- Holds the fixed electrode of a capacitance pressure cell a few micrometres above the diaphragm, and closes off the vacuum between them.
- Datum: the plate's underside, on the cell's axis.
- Diaphragm: alumina, 19 mm across, rises 2.4 µm in use. When vented to 1.1 bar it needs a stop about 10 µm away. Its free diameter is to be 14 mm.
- The seal to the diaphragm is a fused layer, 20 µm thick, which flows in firing.
- Two 0.5 mm contact wires leave upward at (1.5, 7.8), from the diaphragm's top, and (−1.5, 6.2), from the fixed electrode.
- A getter pellet, 3 × 1.5 mm, on a spring 2.7 mm across and 2 mm high when fitted, shares the vacuum under a lid 0.8 mm thick.
- Surroundings: a 20 mm bore with a roof at 6.4 mm.
- 5,000 a year.

A seal that flows can't set a gap of micrometres. So a bare land, 14 to 15 mm across, rests on the diaphragm, and the rim outside it is ground back 20 µm to hold the seal. Inside the land a 12 µm recess makes the gap, about 10 µm once coated, and its floor is the stop.

Alumina matches the diaphragm. The blank is 19 mm across and 5 mm thick, dry-pressed and fired with its holes, then ground and lapped where micrometres count.

The getter's pocket, 3.2 mm across and 3.5 mm deep, opens upward 5.5 mm off the axis. A 0.8 mm bore joins it to the gap, which is also evacuated that way.

The wire to the diaphragm has a 0.8 mm through hole just outside the land. The other hole stops 0.5 mm short and goes on as a 0.4 mm via, so the wire has a shoulder to stand on.

CAD program (OpenSCAD, mm):

```openscad
// Reference plate. Its bare land lies on the diaphragm and sets the gap, however the glass solder in the step outside it flows.
// The floor of the recess carries the fixed electrode, and stops the diaphragm when vented.

$fn = 96;

CELL_D = 19;
FREE_D = 14;
LAND_D = 15;
GAP = 0.012;
GLASS_T = 0.02;
REFERENCE_T = 5;
POCKET_Y = -5.5;
POCKET_D = 3.2;
PUMP_BORE = 0.8;
GETTER_H = 1.5;
SPRING_FITTED = 2;
PIN_X = 1.5;
PIN_HOLE = 0.8;
VIA_D = 0.4;
VIA_L = 0.5;
EXC_FOOT = [PIN_X, 7.8];
CIN_FOOT = [-PIN_X, 6.2];
eps = 0.01;

module through_hole(d) {
    translate([0, 0, -eps])
        cylinder(d = d, h = REFERENCE_T + 2 * eps);
}

// through hole, widened from the top face down to the given depth
module counterbore_hole(d, bore_d, depth) {
    through_hole(d);
    translate([0, 0, REFERENCE_T - depth])
        cylinder(d = bore_d, h = depth + eps);
}

module plate() {
    difference() {
        union() {
            cylinder(d = LAND_D, h = GLASS_T + eps);
            translate([0, 0, GLASS_T])
                cylinder(d = CELL_D, h = REFERENCE_T - GLASS_T);
        }
        translate([0, POCKET_Y])
            counterbore_hole(PUMP_BORE, POCKET_D, GETTER_H + SPRING_FITTED);
        translate(CIN_FOOT)  // this pin stands on a shoulder; a filled via leads on to the electrode's track
            counterbore_hole(VIA_D, PIN_HOLE, REFERENCE_T - VIA_L);
        translate(EXC_FOOT)
            through_hole(PIN_HOLE);
        translate([0, 0, -eps])
            cylinder(d = FREE_D, h = GAP + eps);
    }
}

plate();
```
